120,000 a year of the middle gear in a small gearbox, two gearboxes per cleaning robot. It must bring the total reduction to 32.4 between a 5,400 rpm motor and a sweeping brush.

Heights count from the gearbox floor. The gear turns on a fixed steel pin of 2.0. The motor's pinion has 10 teeth of module 0.5, shifted +0.4, stands 16.0 from the pin and spans heights 3.1 to 8.8. The brush's wheel has 60 teeth of module 0.5, shifted -0.4, stands 17.5 from the pin and spans 0.5 to 4.0. All teeth have a 20 degree pressure angle.

Above the brush's wheel, on its axis, a boss 6 across comes down to 4.8. Round the pin the case leaves a radius of 14.6. A collar on the cover, 4.2 across, ends at 8.8 and takes the thrust.

A blocked brush sees 0.07 N m at most. There's a little grease, and it has to run quietly.

The brush's wheel gives 60/10 = 6, so the motor's stage must give 5.4: a wheel of 54 teeth and a pinion of 10 in one piece. Acetal runs on the steel pin and against its mates with little grease, and moulding makes both sets of teeth at once.

Ten teeth would be undercut without a shift of about 0.41, so the pinion has +0.4 and the large wheel -0.4. The centre distances stay standard.

The pinion spans heights 0.3 to 4.6 and the wheel 4.6 to 7.6, which passes 0.6 above the brush's wheel. At 27.6 across, it clears the boss by 0.7 and the case by 0.8.

A blocked brush puts 0.07 N m / 15 mm = 4.7 N on a pinion tooth. Over 3.5 of width, with a form factor of 0.25, that's 11 MPa.

The bore is 2.15, and end play is 0.3. One of two ribs beside the hub carries the gate at radius 2.9, outside the thrust collar.

The model, in CadQuery:

```python
"""Brush cluster. Z points up to the cover; the gearbox floor, from which the heights count, lies at Z = 26.6 (BOX_FLOOR)."""

import math
import cadquery as cq

THIN = 1.6
DRAFT, LEAD_IN = 1, 0.3
THRUST_HIGH = 0.6
GATE_R = 2.9
PIN_PLAY = 0.15
MODULE = 0.5
BACKLASH = 0.05
SHAFT_D = 2
BOX_LOW = 25
BOX_TOP = 36
MOTOR_TEETH = 10
FIRST_TEETH = 54


def polar(r, angle):
    return r * math.cos(math.radians(angle)), r * math.sin(math.radians(angle))


def teeth(z, count, shift=0.0, backlash=BACKLASH, module=MODULE):
    """Involute teeth of 20 degrees; one tooth points along X."""
    pitch_r, pressure = module * count / 2, math.radians(20)
    base_r, tip_r, root_r = pitch_r * math.cos(pressure), pitch_r + module * (1 + shift), pitch_r - module * (1.25 - shift)
    thick = module * (math.pi / 2 + 2 * shift * math.tan(pressure)) - backlash

    def half(r):
        roll = math.acos(min(base_r / r, 1))
        return math.degrees(thick / (2 * pitch_r) + math.tan(pressure) - pressure - math.tan(roll) + roll)

    mid_r = (base_r + tip_r) / 2
    foot, mid, tip = half(base_r), half(mid_r), half(tip_r)
    sketch = cq.Workplane("XY", origin=(0, 0, z)).moveTo(*polar(root_r, -foot))
    for k in range(count):
        a = 360 * k / count
        if k:
            sketch = sketch.lineTo(*polar(root_r, a - foot))
        sketch = (
            sketch.lineTo(*polar(base_r, a - foot))
            .threePointArc(polar(mid_r, a - mid), polar(tip_r, a - tip))
            .lineTo(*polar(tip_r, a + tip))
            .threePointArc(polar(mid_r, a + mid), polar(base_r, a + foot))
            .lineTo(*polar(root_r, a + foot))
        )
    return sketch.close()


def disc(z, d, high):
    return cq.Workplane("XY", origin=(0, 0, z)).circle(d / 2).extrude(high)


def cored(d, z, deep, lead=LEAD_IN):
    """A moulded hole, d across, with a lead-in at its mouth."""
    r = d / 2
    return (
        cq.Workplane("XZ")
        .polyline([(0, z), (r + lead, z), (r, z + lead), (r, z + deep), (0, z + deep)])
        .close()
        .revolve(360, (0, 0, 0), (0, 1, 0))
    )


def hub_ribs(z, high):
    """Two ribs along a cluster gear's hub; the gate lies on the end of one."""
    return cq.Workplane("XY", origin=(0, 0, z)).rect(2 * GATE_R + THIN, THIN).extrude(high, taper=DRAFT)


BOX_FLOOR = BOX_LOW + THIN
FIRST_Z = BOX_FLOOR + 4.6
CLUSTER_TOP = BOX_TOP - THRUST_HIGH - 0.2


def make_brush_cluster():
    return (
        teeth(BOX_FLOOR + 0.3, MOTOR_TEETH, 0.4).extrude(FIRST_Z - BOX_FLOOR - 0.3)
        .union(teeth(FIRST_Z, FIRST_TEETH, -0.4).extrude(3))
        .cut(disc(FIRST_Z + 1.8, 22, 1.2))
        .union(disc(FIRST_Z + 1.8, 5, CLUSTER_TOP - FIRST_Z - 1.8))
        .union(hub_ribs(FIRST_Z + 1.8, CLUSTER_TOP - FIRST_Z - 1.8))
        .union(disc(BOX_FLOOR + 0.1, 3.9, 0.2))
        .cut(cored(SHAFT_D + PIN_PLAY, BOX_FLOOR + 0.1, BOX_TOP - BOX_FLOOR))
    )


result = make_brush_cluster()
```
